Two of these, one on each side, carry a telescopic slide above a robot's deck from a lift carriage below it. Heights are from the carriage's bottom edge, depths from its rear face. The carriage's side edge is 12 mm thick, with M6 threads at heights 20, 90 and 160 and 6 mm dowels at 40 and 140, all 6 mm forward. The slide's underside is at 358, with M6 clear holes 95 and 30 mm forward and 35 mm back, and a dowel 62.5 mm forward. A fixed deck has its underside at 317 when the lift is down. Its slot is 20 mm wide and runs from 114 mm forward to 54 mm back. On the left the slot's rear end opens into the hole for a motor's sleeve, which hangs from the slide, rises with it and has its front face 55 mm back. The lift rises 130 mm, and fingers must never find more than 4 mm in that slot. Each side bears 152 N and a forward moment of 45 N m. Sixty a year.

Fingers decide the shape. With the lift up, the deck's underside meets the arm at a height of 317 - 130 = 187 mm, so from about there upward it is a plain closed rectangle, 161 mm deep and 12 mm thick. It leaves no more than 4 mm to the deck's edges through the whole stroke, with no edge or hole that could shear. On the left, the motor's sleeve behind the arm sets the rectangle's rear edge. At 50 mm, 4 mm short of the slot's end, that edge would stand 55 - 50 = 5 mm from the sleeve, 1 mm more than fingers may find. So it is at 51 mm, which leaves 4 mm; on the right that still leaves 3 mm to the slot's end.

Below 187 mm the arm never enters the deck. It tapers to 40 mm at the foot and has a 50 mm hole whose top ends at 180.

It is milled from 6061 tooling plate and anodised black. Strength is ample. The 45 N m acts on dowels 100 mm apart as 450 N, and the dowels also set the slide square to the carriage. The top edge has M6 threads 17 mm deep; in a 12 mm edge they leave 3 mm of metal on each side.

CAD program (FreeCAD, mm):

```python
"""Lift arm, drawn lying flat: x runs to the rear from the carriage's rear face, and y up from its bottom edge.
BODY_TOP and the names that end in _Z are heights above the floor."""

import FreeCAD as App
import Part
from FreeCAD import Vector

UP = Vector(0, 0, 1)
REAR = Vector(0, 1, 0)
PITCH = {3: 0.5, 4: 0.7, 5: 0.8, 6: 1, 8: 1.25, 12: 1.75}
CLEAR = {3: 3.4, 4: 4.5, 5: 5.5, 6: 6.6, 8: 9}
DOWEL = 6
BODY_TOP = 700
UPPER_T = 8
UPPER_Z = BODY_TOP - UPPER_T
LIFT = 130
PLATE_T = 12
CARRIAGE_Z = 375
ARM_SCREW_Z, ARM_DOWEL_Z, ARM_TOP_Y, ARM_SPAN = (395, 465, 535), (415, 515), (-95, -30, 35), (-110, 51)  # the rear edge, at 51, leaves fingers 4 to the motor's sleeve
SLIDE_Z = 733  # the slide's underside, with the lift down


def level(points, z):
    return [Vector(x, y, z) for x, y in points]


def drill(shape, places, d, depth, axis=UP):
    """Holes that start at places and run against axis."""
    return shape.cut([Part.makeCylinder(d / 2, depth, p, -axis) for p in places])


def tap(shape, places, size, depth, axis=UP):
    """Blind tapped holes, drilled three pitches deeper than the thread."""
    shape = drill(shape, places, size, depth, axis)
    return drill(shape, places, round(size - PITCH[size] + 0.01, 1), depth + 3 * PITCH[size], axis)


ARM_DOWEL_Y = (ARM_TOP_Y[0] + ARM_TOP_Y[1]) / 2


def make_lift_arm():
    """What rises through the deck is straight and closed, so that it shears nothing."""
    front, back = ARM_SPAN
    top, straight = SLIDE_Z - CARRIAGE_Z, UPPER_Z - LIFT - CARRIAGE_Z
    outline = level([(-26, 0), (14, 0), (back, straight), (back, top), (front, top), (front, straight)], 0)
    part = Part.Face(Part.makePolygon(outline + outline[:1])).extrude(UP * PLATE_T)
    corners = [e for e in part.Edges if e.BoundBox.ZLength > PLATE_T / 2 and e.CenterOfMass.y < top - 1]
    part = part.makeFillet(10, corners)
    part = drill(part, level([(-55, straight - 32)], PLATE_T), 50, PLATE_T)
    part = drill(part, level([(-PLATE_T / 2, z - CARRIAGE_Z) for z in ARM_SCREW_Z], PLATE_T), CLEAR[6], PLATE_T)
    part = drill(part, level([(-PLATE_T / 2, z - CARRIAGE_Z) for z in ARM_DOWEL_Z], PLATE_T), DOWEL + 0.03, PLATE_T)
    part = tap(part, [Vector(y, top, PLATE_T / 2) for y in ARM_TOP_Y], 6, 17, REAR)
    part = drill(part, [Vector(ARM_DOWEL_Y, top, PLATE_T / 2)], DOWEL - 0.02, 12, REAR)
    return part


result = make_lift_arm()
Part.show(result)
```
